This is the inner arm of a SCARA robot, between two strain-wave reducers whose upright axes are 225 mm apart.

Datum: shoulder axis and the shoulder reducer's output face; x toward the elbow, z up, in mm.
- Shoulder reducer, below: output spigot 85, sixteen M4 on a 77 circle; its fixed ring, 110 across, ends at z = -11, and the heads of the ring's screws at z = -7.
- Elbow reducer, above: output face at z = 8, spigot 70, sixteen M3 on a 62 circle; its ring, 90 across, comes down to z = 18, and the heads of the ring's screws to z = 15.
- Both outputs hold grease. A rubber lip round the elbow runs on the link's top.
- M10 stop screws: at x = 82 below, at x = 163 above.
- Mastering: a 6 mm key from the base enters the underside at the shoulder's rim, on +y; a 6 mm pin from the outer arm enters the top at x = 177.5, y = 33.3.
- Two M4 holes in the top for the user's fittings, at x = 64, y = ±20.
- Room: z from -31 to 25.
- Loads: 255 N m of bending, from the lift drive's peak of 450 N at 500 mm reach and the arm's own weight; 98 N m of torque. Low weight matters, because the shoulder swings it.
- 1,000 a year, painted.

A light, deep, hollow shape at 1,000 a year suits gravity die casting in A356. From solid, most of a 5.7 kg block would become chips.

The link is 51 mm high and fills most of the room. Its ends are round, with radii of 61 and 52 mm, enough to wrap the 110 and 90 mm rings. It is open below, with ribs, and its walls are 3.5 mm behind the recesses in the flanks and 6.5 mm lower down. A plain channel with 3.5 mm walls has a section modulus near 4,700 mm³, so 255 N m gives about 54 MPa, about a third of the yield strength of A356-T6; the casting is sized for stiffness.

Each reducer seats on a 10 mm web, with its screws driven from the far side: from above at the shoulder, from below at the elbow. Lids, sunk in shallow recesses, cover them. O-ring grooves in both seats keep the grease in.

Walls have 1.5° of draft. Seats, top and underside carry 1.5 mm of stock and are milled, and the faced top gives the rubber lip its track.

The model, in CadQuery:

```python
"""Inner link. z = 0 is its underside, 29 mm below the shoulder reducer's output face."""

import math
import cadquery as cq


def polar(radius, angle, about=(0, 0)):
    return (about[0] + radius * math.cos(math.radians(angle)), about[1] + radius * math.sin(math.radians(angle)))


def ring_of(count, circle, about=(0, 0)):
    """Evenly spaced points on a bolt circle."""
    return [polar(circle / 2, 360 * k / count, about) for k in range(count)]


def both_sides(*points):
    """The points and their mirror images across the XZ plane."""
    return [(x, side * y) for x, y in points for side in (1, -1)]


def rise(run, angle):
    return run * math.tan(math.radians(angle))


LINK_LENGTH = 225
LINK_Z = 189
ARM_Z = 253
PITCH = {3: 0.5, 4: 0.7, 5: 0.8, 6: 1.0, 8: 1.25, 10: 1.5}
TAP_DRILL = {3: 2.5, 4: 3.3, 5: 4.2, 6: 5.0, 8: 6.8, 10: 8.5}
CLEAR = {3: 3.4, 4: 4.5, 5: 5.5, 6: 6.6, 8: 9.0, 10: 11.0}
DRILL_POINT = 140
LEAD_IN = 0.5
EDGE_BREAK = 0.5  # the chamfer on cut edges that a hand meets
STOCK, DRAFT, CORE_CORNER, CORE_FLOOR = 1.5, 1.5, 3.5, 2  # machining stock, draft and inside radii of the gravity die castings
LID_GAP, LID_SINK = 0.4, 3.3
CORD, GROOVE_W, GROOVE_DEPTH = 1.5, 2.38, 1.15  # O-rings and their grooves
SHOULDER = (0, 0)
ELBOW = (LINK_LENGTH, 0)
SHOULDER_GEAR = dict(spline=85, height=31, screw=4, output_holes=ring_of(16, 77), output_seal=66, grease=60)
ELBOW_GEAR = dict(spline=70, height=27, screw=3, output_holes=ring_of(16, 62, ELBOW), output_seal=53, grease=47)
GREASE_DEPTH = 3
BASE_H = 177
MOTOR_PLATE_T = 10
STOP_SCREW = 10
STOP_TAP = 18.5
BUFFER_D = 22
SHOULDER_STOP_R = 82
ELBOW_STOP_R = 62
ELBOW_STOP = (LINK_LENGTH - ELBOW_STOP_R, 0)
DATUM = 6
NOTCH_DEPTH = 4
PIN_R = 58
PIN_WAY = 55
LINK_PIN = polar(PIN_R, PIN_WAY + 90, ELBOW)
LINK_H, LINK_R1, LINK_R2, LINK_WAIST_X, LINK_WALL, LINK_EDGE = 51, 61, 52, 70, 5, 2
SCALLOP_X, SCALLOP_RAMP, SCALLOP_END, SCALLOP_Z, SCALLOP_DEPTH = 52, 14, 190, 32, 3
SKIRT_BORE, SKIRT_DEPTH, LINK_WEB, LID_POCKET = 113, 24, 10, 90
SHOULDER_SEAT = BASE_H + MOTOR_PLATE_T + SHOULDER_GEAR["height"] - LINK_Z
ELBOW_SEAT = ARM_Z - ELBOW_GEAR["height"] - LINK_Z
ELBOW_RECESS, ELBOW_RECESS_Z, ELBOW_PAD, LINK_RIB, LINK_RIB_X, LINK_RIB_Z = 92, 42.5, 74, 4, 120, 8
SHOULDER_LID_D, SHOULDER_LID_SCREWS = 108, ring_of(4, 98)
LINK_USER_HOLES = both_sides((64, 20))
LINK_LID_X, LINK_LID_HALF = 95, 47
LINK_LID_SCREWS = both_sides((105, 41), (160, 41), polar(42, 40, ELBOW))
LINK_LID_WAYS = [90, -90, 90, -90, 40, -40]


def level(z):
    return cq.Workplane("XY", origin=(0, 0, z))


def at(tool, points, z=0, flip=False):
    """The tool at each of the points, at height z; flipped ones look down."""
    if flip:
        tool = tool.rotate((0, 0, 0), (1, 0, 0), 180)
    copies = [tool.val().moved(cq.Location((x, y, z))) for x, y in points]
    return cq.Workplane(obj=cq.Compound.makeCompound(copies))


def turned(*outline):
    """A solid of revolution about Z from (radius, z) corners."""
    return cq.Workplane("XZ").polyline(outline).close().revolve(360, (0, 0, 0), (0, 1, 0))


def rod(d, low, high, points=(SHOULDER,)):
    return level(low).pushPoints(points).circle(d / 2).extrude(high - low)


def drafted(d, start, end, draft=DRAFT):
    """A cast boss or core that has the diameter d at start and narrows toward end."""
    return turned((0, start), (d / 2, start), (d / 2 - rise(abs(end - start), draft), end), (0, end))


def lug(plan, centre, way, radius):
    """Leaves a cast boss standing in the pocket being sketched; it runs out toward way into the next wall."""
    plan.push([polar(15, way, centre)]).slot(30, 2 * radius, way, mode="s")


def hollow(plan, start, end):
    """Cored pockets with round corners and a rounded floor; they narrow from start to end."""
    pockets = []
    for face in plan:
        outline = face.outerWire().offset2D(-CORE_CORNER)[0].offset2D(CORE_CORNER)[0]
        pocket = (
            level(start)
            .add(outline.moved(cq.Location((0, 0, start))))
            .toPending()
            .extrude(end - start, taper=DRAFT)
            .faces(">Z")
            .edges()
            .fillet(CORE_FLOOR)
        )
        pockets.extend(pocket.solids().vals())
    return cq.Workplane(obj=cq.Compound.makeCompound(pockets))


def drill_depth(d, depth):
    """The full diameter under a blind thread goes three pitches deeper."""
    return depth + 3 * PITCH[d]


def tapped(d, depth):
    """A blind tapped hole, from z = 0 down."""
    r, deep = TAP_DRILL[d] / 2, drill_depth(d, depth)
    return turned((0, 0), (d / 2, 0), (d / 2, -depth), (r, -depth), (r, -deep), (0, -deep - rise(r, 90 - DRILL_POINT / 2)))


def seat(d, depth):
    """A bored seat with its lead-in, from z = 0 down."""
    return turned((0, 0), (d / 2 + LEAD_IN, 0), (d / 2, -LEAD_IN), (d / 2, -depth), (0, -depth))


def seal_groove(bore):
    """The groove for an O-ring of that bore, from z = 0 down."""
    r = (bore + CORD) / 2
    return turned((r - GROOVE_W / 2, 0), (r + GROOVE_W / 2, 0), (r + GROOVE_W / 2, -GROOVE_DEPTH), (r - GROOVE_W / 2, -GROOVE_DEPTH))


def datum_notch(start):
    """A notch for the mastering key, from a radius out along +y, and from z = 0 up."""
    return level(0).center(0, start + 2 * DATUM).slot2D(5 * DATUM, DATUM, 90).extrude(NOTCH_DEPTH)


def link_plan(z):
    """A round end at each joint; the shoulder's blends into the parallel flanks."""
    blend = (LINK_WAIST_X ** 2 - LINK_R1 ** 2 + LINK_R2 ** 2) / (2 * (LINK_R1 - LINK_R2))
    way = math.degrees(math.atan2(LINK_R2 + blend, LINK_WAIST_X))
    x, y = polar(LINK_R1, way)
    mid_x, mid_y = polar(blend, 135 - way / 2, (LINK_WAIST_X, -LINK_R2 - blend))
    return (
        level(z)
        .moveTo(x, y)
        .threePointArc((-LINK_R1, 0), (x, -y))
        .threePointArc((mid_x, mid_y), (LINK_WAIST_X, -LINK_R2))
        .lineTo(LINK_LENGTH, -LINK_R2)
        .threePointArc((LINK_LENGTH + LINK_R2, 0), (LINK_LENGTH, LINK_R2))
        .lineTo(LINK_WAIST_X, LINK_R2)
        .threePointArc((mid_x, -mid_y), (x, y))
        .close()
    )


def scallop(z):
    """The corners of what the recess in the +y flank takes at height z; its wall leans with the draft, and its end toward the shoulder is a ramp."""
    flank, high = LINK_R2 - rise(SCALLOP_Z + STOCK, DRAFT), z - SCALLOP_Z
    ramp, lean = SCALLOP_RAMP * high / (LINK_H + STOCK + 1 - SCALLOP_Z), rise(high, DRAFT)
    deep = flank - SCALLOP_DEPTH - lean
    return [(SCALLOP_X + SCALLOP_RAMP / 2 - ramp, LINK_R1), (SCALLOP_X + SCALLOP_RAMP - ramp, deep), (SCALLOP_END - 4 * SCALLOP_RAMP, deep), (SCALLOP_END, flank + 1 - lean), (SCALLOP_END, LINK_R1)]


def link_outside():
    """The casting's outer form, with scalloped flanks and stock on the underside."""
    top = LINK_H + STOCK + 1
    body = link_plan(-STOCK).extrude(LINK_H + STOCK, taper=DRAFT).faces(">Z").edges().fillet(LINK_EDGE)
    recess = (
        level(SCALLOP_Z)
        .polyline(scallop(SCALLOP_Z))
        .close()
        .workplane(offset=top - SCALLOP_Z)
        .polyline(scallop(top))
        .close()
        .loft(ruled=True)
    )
    return body.cut(recess).cut(recess.mirror("XZ"))


def link_core():
    """The ribbed hollow under the link."""
    under_web = ELBOW_SEAT - LINK_WEB
    plan = cq.Sketch().push([(LINK_LENGTH / 2, 0)]).slot(LINK_LENGTH, 2 * (LINK_R2 - LINK_WALL - SCALLOP_DEPTH / 2))
    plan.push([SHOULDER]).circle(SKIRT_BORE / 2 + LINK_WALL, mode="s")
    lug(plan, (SHOULDER_STOP_R, 0), 180, BUFFER_D / 2)
    for screw, way in zip(LINK_LID_SCREWS, LINK_LID_WAYS):
        lug(plan, screw, way, 4)
    under_ribs = hollow(plan.clean(), -STOCK, LINK_RIB_Z)

    plan.push([(LINK_RIB_X, 0)])
    plan.rect(LINK_RIB, 2 * LINK_R2, mode="s")
    plan.rect(2 * (ELBOW_STOP[0] - LINK_RIB_X), LINK_RIB, mode="s")
    plan.push([ELBOW_STOP]).circle(STOP_SCREW, mode="s")
    under_elbow = hollow(plan.clean(), -STOCK, under_web + 1)

    plan.push([(LINK_LENGTH - ELBOW_RECESS / 2 - LINK_WALL + 1.5 * LINK_R2, 0)]).rect(3 * LINK_R2, 2 * LINK_R2, mode="s")
    lug(plan, ELBOW_STOP, 0, STOP_SCREW)
    for hole in LINK_USER_HOLES:
        lug(plan, hole, 180, 4)
    bays = hollow(plan.clean(), -STOCK, LINK_H - LINK_WALL)

    pad = at(drafted(ELBOW_PAD, under_web + 1, under_web - STOCK), [ELBOW])
    return under_ribs.union(under_elbow).union(bays).cut(pad)


def link_lid_plan(gap=0):
    half, end, corner = LINK_LID_HALF + gap, LINK_LID_X - gap, 8 + gap
    return (
        level(0)
        .moveTo(LINK_LENGTH, half)
        .lineTo(end + corner, half)
        .tangentArcPoint((end, half - corner), relative=False)
        .lineTo(end, corner - half)
        .tangentArcPoint((end + corner, -half), relative=False)
        .lineTo(LINK_LENGTH, -half)
        .threePointArc((LINK_LENGTH + half, 0), (LINK_LENGTH, half))
        .close()
    )


link = link_outside().cut(link_core())
# The underside is faced at z = 0
link = link.intersect(cq.Workplane("XY").box(4 * LINK_LENGTH, 4 * LINK_LENGTH, 2 * LINK_H, centered=(True, True, False)))
link = link.newObject(link.faces("<Z").val().outerWire().Edges()).chamfer(EDGE_BREAK)
scallop_break = (
    level(LINK_H + EDGE_BREAK)
    .polyline(scallop(LINK_H))
    .close()
    .offset2D(2 * EDGE_BREAK, "intersection")
    .workplane(offset=-2 * EDGE_BREAK)
    .polyline(scallop(LINK_H))
    .close()
    .loft(ruled=True)
)
link = link.cut(scallop_break).cut(scallop_break.mirror("XZ"))

# Shoulder: the gear goes in from below, its screws from above
link = (
    link.cut(at(seat(SKIRT_BORE, SKIRT_DEPTH), [SHOULDER], flip=True))
    .cut(at(seat(SHOULDER_GEAR["spline"], SHOULDER_SEAT - SKIRT_DEPTH), [SHOULDER], SKIRT_DEPTH, flip=True))
    .cut(rod(SHOULDER_GEAR["grease"], SHOULDER_SEAT, SHOULDER_SEAT + GREASE_DEPTH))
    .cut(at(seal_groove(SHOULDER_GEAR["output_seal"]), [SHOULDER], SHOULDER_SEAT, flip=True))
    .cut(rod(LID_POCKET, SHOULDER_SEAT + LINK_WEB, LINK_H))
    .cut(rod(CLEAR[SHOULDER_GEAR["screw"]], SHOULDER_SEAT, SHOULDER_SEAT + LINK_WEB, SHOULDER_GEAR["output_holes"]))
    .cut(at(seat(SHOULDER_LID_D + 2 * LID_GAP, LID_SINK), [SHOULDER], LINK_H))
    .cut(at(tapped(3, 7), SHOULDER_LID_SCREWS, LINK_H - LID_SINK))
    .cut(at(tapped(4, 5), LINK_USER_HOLES, LINK_H))
    .cut(at(tapped(STOP_SCREW, STOP_TAP), [(SHOULDER_STOP_R, 0)], flip=True))
    .cut(datum_notch(SKIRT_BORE / 2 - DATUM))
)

# Elbow: the gear goes in from above, its screws from below
link = (
    link.cut(at(seat(ELBOW_RECESS, LINK_H - ELBOW_RECESS_Z), [ELBOW], LINK_H))
    .cut(at(seat(ELBOW_GEAR["spline"], ELBOW_RECESS_Z - ELBOW_SEAT), [ELBOW], ELBOW_RECESS_Z))
    .cut(rod(ELBOW_GEAR["grease"], ELBOW_SEAT - GREASE_DEPTH, ELBOW_SEAT, [ELBOW]))
    .cut(at(seal_groove(ELBOW_GEAR["output_seal"]), [ELBOW], ELBOW_SEAT))
    .cut(rod(ELBOW_PAD + 1, LID_SINK, ELBOW_SEAT - LINK_WEB, [ELBOW]))
    .cut(rod(CLEAR[ELBOW_GEAR["screw"]], ELBOW_SEAT - LINK_WEB, ELBOW_SEAT, ELBOW_GEAR["output_holes"]))
    .cut(at(tapped(STOP_SCREW, STOP_TAP), [ELBOW_STOP], LINK_H))
    .cut(rod(DATUM, ELBOW_SEAT - LINK_WEB, LINK_H, [LINK_PIN]))
    .cut(link_lid_plan(LID_GAP).extrude(LID_SINK))
    .cut(link_lid_plan(LID_GAP + EDGE_BREAK).extrude(2 * EDGE_BREAK, taper=45))
    .cut(at(tapped(3, 7), LINK_LID_SCREWS, LID_SINK, flip=True))
)

result = link
```
